The rear of an oven chamber has to stand on a cool steel deck without heating it. The chamber runs at 280 °C and weighs 29 kg with loaded trays; half of that, 142 N, rests here. Its front is fixed, so the back moves about 1.3 mm rearward as it warms.

Datum: deck surface, below the middle of the chamber's rear face, seen from behind.

- Chamber: underside 98.7 mm up. Two M5 studs at x ±45, 115.7 mm up, with 6.5 mm weld flanges.
- Deck: ST4.2 screws at x ±182.5, 13 mm behind the rear face, driven from above.
- Also carried: a porcelain terminal block (ST2.9 screw at x -135, 40 mm up), a sensor cable's clip (ST2.9 at x -11, 76.7 mm up) and a welded M4 earth stud at x 150, 33 mm up.

There is 22 mm of depth behind the rear face. Glass wool fills the rest. Plan on 300 a year.

A support that stays cool at the foot must be thin and long. I cut an A-frame from 1.2 mm stainless 304 by laser and fold two feet rearward.

Its head, 130 mm wide, lies on the chamber's back, held by the two studs. Below the chamber it splits into two sloping legs about 24.6 mm wide. Each is some 130 mm long, so both pass 2 x 16 x 0.0000295 / 0.13 = 0.007 W/K, or about 1.7 W at a difference of 230 K.

On edge, the thin sheet is strong enough. Even if the feet could slide, 71 N at 117 mm from the neck gives 71 x 117 / 121 = 69 MPa. Across its face it is soft, and bends with the chamber's 1.3 mm of growth.

The feet are 45 mm wide and 21 mm deep, with 4.5 mm holes. The stud holes are 7 mm, so the sheet lies flat over the weld flanges. Terminal block and earth stud sit in the middle of the legs' width.

The model, in OpenSCAD:

```openscad
// Chamber support. A thin A-frame from the back wall to the deck. Origin: on the deck, under the wall's face.

$fn = 96;

HEIGHT = 561;
DEPTH = 381;  // rear lips to front face
SHEET = 1.2;  // cabinet sheet; every fold has an inside radius of one thickness
SHELL_PLAY = 0.4;
DECK_Z = 104;  // top of the control bay's roof
HEATER_GROMMET = [-135, 82];
SENSOR_GROMMET = [-20, 89];
FINE_PILOT = 2.4;
M4_CLEAR = 4.5;
FRAME_H = HEIGHT - SHEET - SHELL_PLAY - DECK_Z;
AXIS_Z = DECK_Z + FRAME_H / 2;
CHAMBER = 248;
CHAMBER_DEEP = 292;
WALL = 5;
HALF = CHAMBER / 2 + WALL;
RIM_Y = DEPTH + 8;
BACK_IN_Y = RIM_Y - CHAMBER_DEEP;
BACK_Y = BACK_IN_Y - WALL;
SUPPORT_STUDS = [for (x = [-45, 45]) [x, -112]];  // from the chamber's axis
SUPPORT_NECK = 65;
SUPPORT_IN = 160;
SUPPORT_OUT = 205;
SUPPORT_FOOT = 21;
SUPPORT_SCREWS = [for (s = [-1, 1]) [s * (SUPPORT_IN + SUPPORT_OUT) / 2, BACK_Y - 13]];
STUD_HOLE = 7;
PORCELAIN_Z = 40;
CLIP_Z = AXIS_Z - HALF - 22;
CLIP_SCREW = 9;

axis = AXIS_Z - DECK_Z;
top = axis + SUPPORT_STUDS[0][1] + 12;
waist = axis - HALF - 12;
knee = 14;
eps = 0.01;

function xy(c) = [c[0], c[1]];
function unit(v) = v / norm(v);

// The arc of radius r that rounds corner p between its neighbours a and b.
function rounded(a, p, b, r) =
    let (
        u = unit(a - p),
        w = unit(b - p),
        half = acos(u * w) / 2,
        centre = p + unit(u + w) * r / sin(half),
        from = p + u * r / tan(half) - centre,
        to = p + w * r / tan(half) - centre,
        start = atan2(from[1], from[0]),
        sweep = atan2(from[0] * to[1] - from[1] * to[0], from * to),
        steps = ceil($fn * abs(sweep) / 360)
    )
    [for (i = [0:steps]) centre + r * [cos(start + sweep * i / steps), sin(start + sweep * i / steps)]];

// A face through corners [u, v] or [u, v, radius].
module outline(corners) {
    n = len(corners);
    polygon([
        for (i = [0:n - 1])
            let (c = corners[i])
            each len(c) == 3
                ? rounded(xy(corners[(i + n - 1) % n]), xy(c), xy(corners[(i + 1) % n]), c[2])
                : [c]
    ]);
}

module half_frame() {
    outline([
        [0, top], [SUPPORT_NECK, top, 5], [SUPPORT_NECK, waist, 10],
        [SUPPORT_OUT, knee + 6, 5], [SUPPORT_OUT, 5],
        [SUPPORT_IN, 5], [SUPPORT_IN, knee, 5],
        [SUPPORT_NECK - 15, waist - 20, 10], [0, waist - 20]
    ]);
}

module foot() {
    translate([SUPPORT_IN, 0, 0])
        rotate([90, 0, 90])
            linear_extrude(SUPPORT_OUT - SUPPORT_IN)
                outline([
                    [0, SUPPORT_FOOT], [0, 0, 2 * SHEET], [6, 0],
                    [6, SHEET], [SHEET, SHEET, SHEET], [SHEET, SUPPORT_FOOT]
                ]);
}

module hole(x, y, d) {
    translate([x, y, -eps])
        cylinder(h = SHEET + 2 * eps, d = d);
}

module support() {
    difference() {
        union() {
            linear_extrude(SHEET) {
                half_frame();
                mirror([1, 0]) half_frame();
            }
            foot();
            mirror([1, 0, 0]) foot();
        }
        for (p = SUPPORT_STUDS)
            hole(p[0], axis + p[1], STUD_HOLE);
        hole(HEATER_GROMMET[0], PORCELAIN_Z, FINE_PILOT);
        hole(SENSOR_GROMMET[0] + CLIP_SCREW, CLIP_Z - DECK_Z, FINE_PILOT);
        for (p = SUPPORT_SCREWS)
            translate([p[0], -eps, BACK_Y - p[1]])
                rotate([-90, 0, 0])
                    cylinder(h = SHEET + 2 * eps, d = M4_CLEAR);
    }
}

support();
```
